Tile adhesive, as thick as paste, must slide down into a pump without help. Design the bottom and back of its hopper. Positions are in mm from the floor under the robot's centre: x right, y rearward, z up.

The pump's open throat has a flat rim at z 446, x 228 to 332 and y −215 to 110. The rim is 12 wide and carries a foam seal that is 4 thick when squeezed. Side walls close the hopper at x 156 and 340. A separate chute covers the flat part left of the throat. The roof meets this part in front at y −258, z 561. The filling mouth's back wall stands at y 428 and ends at z 915.

A G1/2 level switch looks in through the back at x 290, z 545. The hopper is filled to z 875 and washed daily. Adhesive weighs 1.6 kg/l, and its slopes must be 45° or steeper. We build 200 a year.

One strip of 2 mm stainless 304, 184 mm wide, makes front slope, bottom, back slope and mouth wall with three bends. No weld then crosses the way of the adhesive down the strip, and only the long edges are left for the side walls.

The front rises at 70° and the back at 47°, both above the 45° limit. The bottom lies at z 450, on the squeezed seal. Its laser-cut opening is 80 × 301 mm, in line with the inside of the rim, so no ledge overhangs the throat. Level ledges do remain round the opening, about 14 mm wide in front and behind and 20 mm on the right. Adhesive that settles there doesn't slide into the pump, and must come out in the daily wash.

At the bottom the adhesive presses with 0.425 × 1,600 × 9.81 = 6.7 kPa. Between side walls 184 mm apart that bends the sheet to 0.0067 × 184² / (2 × 2²) = 28 MPa, so 2 mm is enough.

A 21.5 mm hole in the back slope lets the level switch through; its socket is welded on outside.

The model, in CadQuery:

```python
"""Tank floor."""

from math import atan2, tan
import cadquery as cq

PUMP_X = 280
THROAT_Y = (-215, 110)
THROAT_W = 104
THROAT_RIM = 12
THROAT_Z = 446
TANK_X = (156, 340)
TANK_T = 2
TANK_SEAL_SQUEEZED = 4
TANK_LOW = THROAT_Z + TANK_SEAL_SQUEEZED
TANK_TOP = 915
TANK_MOUTH_Y = (208, 428)
TANK_FLOOR = [(-258, 561), (THROAT_Y[0] - 3, TANK_LOW), (THROAT_Y[1] + 3, TANK_LOW), (TANK_MOUTH_Y[1], 790), (TANK_MOUTH_Y[1], TANK_TOP)]  # no wall is flatter than 47 degrees
LEVEL_SWITCH_AT = (290, 545)
TANK_MOUTH = (TANK_X[1] - TANK_X[0], TANK_MOUTH_Y[1] - TANK_MOUTH_Y[0] - 2 * TANK_T)


def folded(line, t, workplane, radius=None):
    """The section of a bent sheet: one face follows the line, and the metal lies on its left."""
    points, radius = [cq.Vector(*p) for p in line], radius or t
    ways = [(b - a).normalized() for a, b in zip(points, points[1:])]
    lefts = [cq.Vector(-w.y, w.x) for w in ways]
    sides = []
    for depth in (0, t):
        side = [points[0] + lefts[0] * depth]
        for k, corner in enumerate(points[1:-1]):
            turn = atan2(ways[k].cross(ways[k + 1]).z, ways[k].dot(ways[k + 1]))
            setback = (radius + t * (turn > 0)) * tan(abs(turn) / 2)
            side.append(corner - ways[k] * setback + lefts[k] * depth)
            side.append(corner + ways[k + 1] * setback + lefts[k + 1] * depth)
        side.append(points[-1] + lefts[-1] * depth)
        sides.append(side)

    near, far = sides
    section = workplane.moveTo(far[0].x, far[0].y)
    for side in (near, far[::-1]):
        section = section.lineTo(side[0].x, side[0].y)
        for start, end in zip(side[1:-1:2], side[2:-1:2]):
            section = section.lineTo(start.x, start.y).tangentArcPoint((end.x, end.y), relative=False)
        if side is near:
            section = section.lineTo(side[-1].x, side[-1].y)
    return section.close()


def throat(z, inset, height):
    return (
        cq.Workplane("XY", origin=(PUMP_X, sum(THROAT_Y) / 2, z))
        .rect(THROAT_W - 2 * inset, THROAT_Y[1] - THROAT_Y[0] - 2 * inset)
        .extrude(height)
        .edges("|Z")
        .fillet(6)
    )


def on_tank_back(x, z):
    """The outside of the floor's rear slope."""
    foot, knee = (cq.Vector(x, *corner) for corner in TANK_FLOOR[2:4])
    return cq.Plane(
        origin=foot + (knee - foot) * ((z - foot.z) / (knee.z - foot.z)),
        xDir=(1, 0, 0),
        normal=(knee - foot).cross(cq.Vector(1, 0, 0)),
    )


floor = folded(TANK_FLOOR, TANK_T, cq.Workplane("YZ", origin=(TANK_X[0], 0, 0))).extrude(TANK_MOUTH[0])
floor = floor.cut(throat(TANK_LOW, THROAT_RIM, TANK_T))
floor = floor.cut(cq.Workplane(on_tank_back(*LEVEL_SWITCH_AT)).circle(21.5 / 2).extrude(-TANK_T))

result = floor
```
